The survey antenna on our drone stands on a carbon rod. I need the foot that holds the rod upright on the top plate.

The plate is 2 mm thick with one 4.2 mm hole, for an M4 x 8 screw from below. The rod is 5 mm across and 121 mm long, the same stock length as on other masts. Its upper end must be 151 mm above the plate. Antenna and ground plane weigh about 110 g with the rod. In a hard landing they see three times their weight, also sideways, which makes about 0.5 N m at the plate. Slots for cable ties start 10.5 mm from the hole's centre, so keep clear of them. It stays on the drone for good. 300 a year, outdoors.

Everything here is round about one axis, so the foot is turned from aluminium 6061 bar and anodised.

The rod is 121 mm long and must end at 151 mm, so its seat lies 30 mm above the plate. Above the seat the foot holds the rod over another 12 mm, more than twice its diameter, in a 5.1 mm bore with a thin gap for glue. That makes the foot 42 mm high.

The column is 9 mm across, which leaves almost 2 mm of wall round the rod. At the bottom it widens to 14 mm, still 3.5 mm clear of the slots. Tipping with 0.5 N m over a 7 mm radius pulls on the screw with about 70 N, little for an M4.

The thread is 8 mm deep, and the screw uses 6 of it.

The part in CadQuery (millimetres):

```python
"""Survey foot."""

import cadquery as cq

ROD_D = 5
SURVEY_FOOT = 42
SURVEY_SEAT = 30
PITCH = {2.5: 0.45, 3: 0.5, 4: 0.7, 5: 0.8}


def tap(body, face, d, depth):
    """Blind threads, drilled four pitches deeper."""
    body = body.faces(face).workplane(origin=(0, 0, 0)).hole(d, depth)
    return body.faces(face).workplane(origin=(0, 0, 0)).hole(d - PITCH[d], depth + 4 * PITCH[d])


foot = (
    cq.Workplane("XZ")
    .polyline([(0, 0), (7, 0), (7, 4), (4.5, 7), (4.5, SURVEY_FOOT - 0.5), (4, SURVEY_FOOT), (0, SURVEY_FOOT)])
    .close()
    .revolve(360, (0, 0, 0), (0, 1, 0))
    .faces(">Z")
    .workplane(origin=(0, 0, 0))
    .hole(ROD_D + 0.1, SURVEY_FOOT - SURVEY_SEAT)
)
foot = tap(foot, "<Z", 4, 8)

result = foot
```
